This upright shaft drives both jaws of a parallel gripper. Heights are over the gripper's base.

- **Racks:** one each side, module 0.5, 20°, pitch lines 3.2 mm from the axis, from 66.65 to 74.8 mm up. Each takes up to 111 N, in opposite directions.
- **Drive gear:** 4.4 mm wide from 50.4 mm up, bore 5 mm with a flat 2 mm from the axis. It brings 0.67 Nm and goes on last, from below.
- **Upper bearing:** a sintered bush, 5 × 8 × 10 mm, from 55 to 65 mm. It is pressed in from below over the shaft, which closes its bore by about 0.02 mm.
- **Lower bearing:** a 684 (4 × 9 × 4 mm, inner ring 5.6 mm) from 36.7 mm up. The shaft drops into it, and must keep it seated when the gripper hangs upside down.
- **Obstacles:** the shaft enters the head through a 7.5 mm hole. A worm wheel sweeps to 2.3 mm from the axis between 43.5 and 47.5 mm. The jaws close over the shaft's upper end at 74.8 mm.

The jaws travel 10 mm, at up to 53 mm/s.

Small teeth under 111 N want a hard skin on a tough core, so the shaft is 16MnCr5: turned, hobbed, case-hardened and ground on its journals.

Twelve teeth give a 3 mm pitch radius. Unshifted they would be undercut, so they are shifted by 0.4 modules, which matches the racks' 3.2 mm. The tips are cut back to 7.2 mm across. That keeps them from being hardened right through, and passes the 7.5 mm hole.

The upper journal is 4.96 mm, to run in a bush that closes as it is pressed in. Torque there gives 16 × 670 / (π × 4.96³) = 28 MPa, and somewhat more at the gear's flat. The teeth's lower end sits 0.1 mm above the bush and carries the shaft's weight.

Below the gear the shaft is 4.3 mm across, which clears the worm wheel by 0.15 mm. It ends in a shoulder 0.3 mm above the lower bearing and so keeps that seated. The gear's flat runs down to this shoulder, so the gear can slide on from below.

CAD program (CadQuery, mm):

```python
"""Pinion shaft."""

import cadquery as cq
from math import acos, cos, pi, radians, sin, tan

HOUSING_H = 55
SEAM = 0.2
LEAD_IN = 0.3
PRESSURE_ANGLE = 20
BACKLASH = 0.04
TIP_CUT = 0.1  # off the tips of the case-hardened teeth, which leaves them 0.29 wide
RACK_M, PINION_TEETH, PINION_SHIFT = 0.5, 12, 0.4
STAGE_Z = 50.4
STAGE_W = 4.4
B684 = (4, 9, 4, 5.6)
PLAIN_BEARING = (5, 8, 10)
SLIDE_FIT = 0.008
BOND = 0.02
BUSH_PLAY = 0.04  # d7: the bush is pressed in over its shaft and not sized, so its bore closes by half of this
LOWER_BEARING_Z = 36.7
END_PLAY = 0.1
PINION_Z0 = HOUSING_H + PLAIN_BEARING[2] + END_PLAY
PINION_Z1 = 74.3
STAGE_FLAT = 2
PINION_SHOULDER_D, PINION_SHOULDER_Z = 4.3, LOWER_BEARING_Z + B684[2] + 0.3  # keeps the lower bearing in its seat, and passes the worm wheel


def polar(radius, turn):
    return radius * cos(turn), radius * sin(turn)


def half_tooth(module, teeth, shift, radius):
    """Half the angle that an involute tooth takes up at that radius."""
    r, angle = module * teeth / 2, radians(PRESSURE_ANGLE)
    roll = acos(min(r * cos(angle) / radius, 1))
    return (pi / 2 + 2 * shift * tan(angle)) / teeth - BACKLASH / 2 / r + tan(angle) - angle - tan(roll) + roll


def flank(module, teeth, shift, foot, tip):
    """Radius and half angle at five places up a tooth's involute, which begins on the base circle at the lowest."""
    start = max(module * teeth / 2 * cos(radians(PRESSURE_ANGLE)), foot)
    return [(q, half_tooth(module, teeth, shift, q)) for q in (start + (tip - start) * f for f in (0, 0.1, 0.35, 0.65, 1))]


def tip_d(module, teeth, shift=0.0):
    return module * (teeth + 2 + 2 * shift)


def gear_outline(plane, module, teeth, shift=0.0):
    """An involute wheel across its axis, with a tooth on +x."""
    root, step = module * (teeth / 2 - 1.25 + shift), 2 * pi / teeth
    foot = root + 0.3 * module  # the gaps are rounded below it
    places = flank(module, teeth, shift, foot, tip_d(module, teeth, shift) / 2)
    (start, low), (tip, high) = places[0], places[-1]
    outline = plane.moveTo(*polar(foot, -low))
    for k in range(teeth):
        mid = k * step
        if foot < start:
            outline = outline.lineTo(*polar(start, mid - low))
        outline = (
            outline
            .spline([polar(q, mid - half) for q, half in places[1:]], includeCurrent=True)
            .threePointArc(polar(tip, mid), polar(tip, mid + high))
            .spline([polar(q, mid + half) for q, half in places[-2::-1]], includeCurrent=True)
        )
        if foot < start:
            outline = outline.lineTo(*polar(foot, mid + low))
        outline = outline.threePointArc(polar(root, mid + step / 2), polar(foot, mid + step - low))
    return outline.close()


def gear_gaps(module, teeth, shift, z0, z1):
    """All that lies round a wheel's teeth."""
    rim = cq.Workplane("XY", origin=(0, 0, z0)).circle(tip_d(module, teeth, shift))
    return gear_outline(rim, module, teeth, shift).extrude(z1 - z0)


def drive_flat(flat, z0, z1):
    """What the flat for a bonded wheel takes off a shaft, toward +x."""
    return (
        cq.Workplane("XY", origin=(flat - BOND / 2, 0, z0))
        .box(2 * flat, 4 * flat, z1 - z0, centered=(False, True, False))
    )


def pinion_profile():
    """The half section through (radius, z) of the shaft about z."""
    low, high = (B684[0] - SLIDE_FIT) / 2, (PLAIN_BEARING[0] - BUSH_PLAY) / 2
    end, shoulder, tip = LOWER_BEARING_Z + SEAM, PINION_SHOULDER_D / 2, tip_d(RACK_M, PINION_TEETH, PINION_SHIFT) / 2 - TIP_CUT
    return [(0, end), (low - LEAD_IN, end), (low, end + LEAD_IN), (low, PINION_SHOULDER_Z), (shoulder, PINION_SHOULDER_Z), (shoulder, STAGE_Z),
            (high - SEAM, STAGE_Z), (high, STAGE_Z + SEAM), (high, PINION_Z0),
            (tip - LEAD_IN, PINION_Z0), (tip, PINION_Z0 + LEAD_IN), (tip, PINION_Z1 - 0.6), (tip - 0.6, PINION_Z1), (0, PINION_Z1)]


shaft = (
    cq.Workplane("XZ")
    .polyline(pinion_profile())
    .close()
    .revolve(360, (0, 0, 0), (0, 1, 0))
    .cut(gear_gaps(RACK_M, PINION_TEETH, PINION_SHIFT, PINION_Z0, PINION_Z1))
    .cut(drive_flat(STAGE_FLAT, PINION_SHOULDER_Z, STAGE_Z + STAGE_W))
)

result = shaft
```
